Each of a pool robot's two debris baskets is open at the top, 258 by 79 mm inside with two corners cut off, and needs something that shuts it and lets one hand lift it out, laden with 3 kg of wet leaves and sand. In each end wall, 8 mm below the rim and 35 mm from the basket's straight long side, is a hole for a 2.9 mm screw; the robot's lid leaves 13 mm free above the rim. The open mesh ends 30 mm below the rim and the robot weighs only 4 N under water, so air must not stay trapped; make 60,000 a year.

A plate and a grip in one PP moulding do both jobs and match the basket in pool water. The plate is 2 mm thick and lies 10 to 12 mm below the rim. It has 0.5 mm to spare on every side: PP mouldings this long scatter by some 0.5 mm, so with only 0.1 mm many would jam or push the basket's walls out. The bar too ends about 0.5 mm short of each end wall, and the screws draw the walls in onto it.

A hollow bar 16 mm wide runs from end wall to end wall, so the 30 N of load goes into the two screws and the plate carries none. On it stands a rounded ridge, 158 mm long, 14 mm wide and 11 mm high, to pinch between fingers and thumb. It ends 10 mm above the rim, under the lid.

Air could stay between the mesh's upper edge and the plate: 257 × 79 × 18 mm is 0.37 litres, or 3.6 N of lift. In both baskets that makes 7.2 N, and the robot, which weighs 4 N in water, would float. Two 4 mm vents in the ridge's top, the highest point, let the air out. Everything is open underneath, but for a pocket over each screw that opens upward, so only the screw holes need slides.

The model, in FreeCAD:

```python
"""Basket handle. A bar across a plate that shuts the basket's top.
Drawn where it stands in the robot: the basket's rim is at z = 200, the inside of its straight long side at y = 65."""

import math
import FreeCAD as App
import Part
from FreeCAD import Vector

DRAFT = 1
SMALL_PILOT_D = 2.3
BASKET_ROWS = [(114, 129.5, 145, 17), (200, 131.5, 147, 18)]
BASKET_Y = 63
BASKET_WALL = 2


def lean(height, degrees=DRAFT):
    return abs(height) * math.tan(math.radians(degrees))


def outline(x0, x1, y0, y1, z, r=0):
    """A rectangle at height z, with corners of radius r."""
    if not r:
        return Part.makePolygon([Vector(x0, y0, z), Vector(x1, y0, z), Vector(x1, y1, z), Vector(x0, y1, z), Vector(x0, y0, z)])
    centres = [(x1 - r, y0 + r, -90), (x1 - r, y1 - r, 0), (x0 + r, y1 - r, 90), (x0 + r, y0 + r, 180)]
    arcs = []
    for x, y, start in centres:
        angles = [math.radians(start + a) for a in (0, 45, 90)]
        arcs.append([Vector(x + r * math.cos(a), y + r * math.sin(a), z) for a in angles])
    edges = []
    for k, arc in enumerate(arcs):
        edges.append(Part.LineSegment(arcs[k - 1][2], arc[0]).toShape())
        edges.append(Part.Arc(*arc).toShape())
    return Part.Wire(edges)


def block(xs, ys, zs, r=0, draft=DRAFT):
    """A box with corners of radius r, sized at zs[0], that narrows by its draft toward zs[1]."""
    (x0, x1), (y0, y1) = sorted(xs), sorted(ys)
    g = lean(zs[1] - zs[0], draft)
    return Part.makeLoft([outline(x0, x1, y0, y1, zs[0], r), outline(x0 + g, x1 - g, y0 + g, y1 - g, zs[1], r and r - g)], True, True)


def span(half, middle=0):
    return middle - half, middle + half


def basket_face(inset, height):
    """The basket's section at a height between its two top rows, drawn in by the inset."""
    rows = []
    for (z, x, y, corner), rise in zip(BASKET_ROWS, (0.45 * inset, 1)):
        near = BASKET_Y + lean(BASKET_ROWS[-1][0] - z, 0.6) + inset
        rows.append((z + rise, x - inset, y - inset, corner - 0.6 * inset, near))
    t = (height - rows[0][0]) / (rows[1][0] - rows[0][0])
    z, x, y, corner, near = [a + t * (b - a) for a, b in zip(*rows)]
    points = [(-x, near), (x, near), (x, y - corner), (x - corner, y), (corner - x, y), (-x, y - corner), (-x, near)]
    return Part.Face(Part.makePolygon([Vector(u, v, height) for u, v in points]))


GRAB_Y = 100
GRAB_Z = 192
GRAB_H = 18
GRAB_PLAY = 0.5  # round the plate, for the mouldings' scatter
GRAB_HALF = BASKET_ROWS[-1][1] - BASKET_WALL - 0.75  # the screws draw the basket's end walls in onto the bar
GRAB_VENT_D, GRAB_VENTS = 4, [(x, GRAB_Y, GRAB_Z + GRAB_H) for x in span(60)]  # let the air out from under the plate as the robot sinks

low, grip = GRAB_Z - 3.5, GRAB_HALF - 50
bar = block(span(GRAB_HALF), span(8, GRAB_Y), (low, GRAB_Z + 7), 2)
top = block(span(grip), span(7, GRAB_Y), (GRAB_Z + 7, GRAB_Z + GRAB_H), 3)
top = top.makeFillet(2.5, [e for e in top.Edges if e.CenterOfMass.z > GRAB_Z + GRAB_H - 0.01])
bar = bar.fuse(top).removeSplitter()
plate = basket_face(BASKET_WALL + GRAB_PLAY, low - 0.5).extrude(Vector(0, 0, BASKET_WALL))
bar = bar.fuse(plate).removeSplitter()

cuts = [
    block(span(GRAB_HALF - 13), span(5.8, GRAB_Y), (low - 0.5, GRAB_Z + 4.8), 2),
    block(span(grip - 2), span(5, GRAB_Y), (GRAB_Z + 4.8, GRAB_Z + GRAB_H - 2), 2),
]
for x, y, z in GRAB_VENTS:
    cuts.append(Part.makeCone(GRAB_VENT_D / 2 + lean(3), GRAB_VENT_D / 2, 3, Vector(x, y, z - 3)))
for end in (1, -1):
    start = GRAB_HALF - 11.5
    cuts.append(Part.makeCylinder(SMALL_PILOT_D / 2, 140 - start, Vector(end * start, GRAB_Y, GRAB_Z), Vector(end, 0, 0)))
    for y in span(4.6, GRAB_Y):
        cuts.append(block((end * (GRAB_HALF - 14), end * (GRAB_HALF - 2)), span(1.3, y), (low - 0.5, GRAB_Z + 4.8)))
    cuts.append(block((end * (GRAB_HALF - 11), end * (GRAB_HALF - 2)), span(2, GRAB_Y), (GRAB_Z + 7.1, GRAB_Z + 3)))
for tool in cuts:
    bar = bar.cut(tool)

result = bar.removeSplitter()
Part.show(result)
```
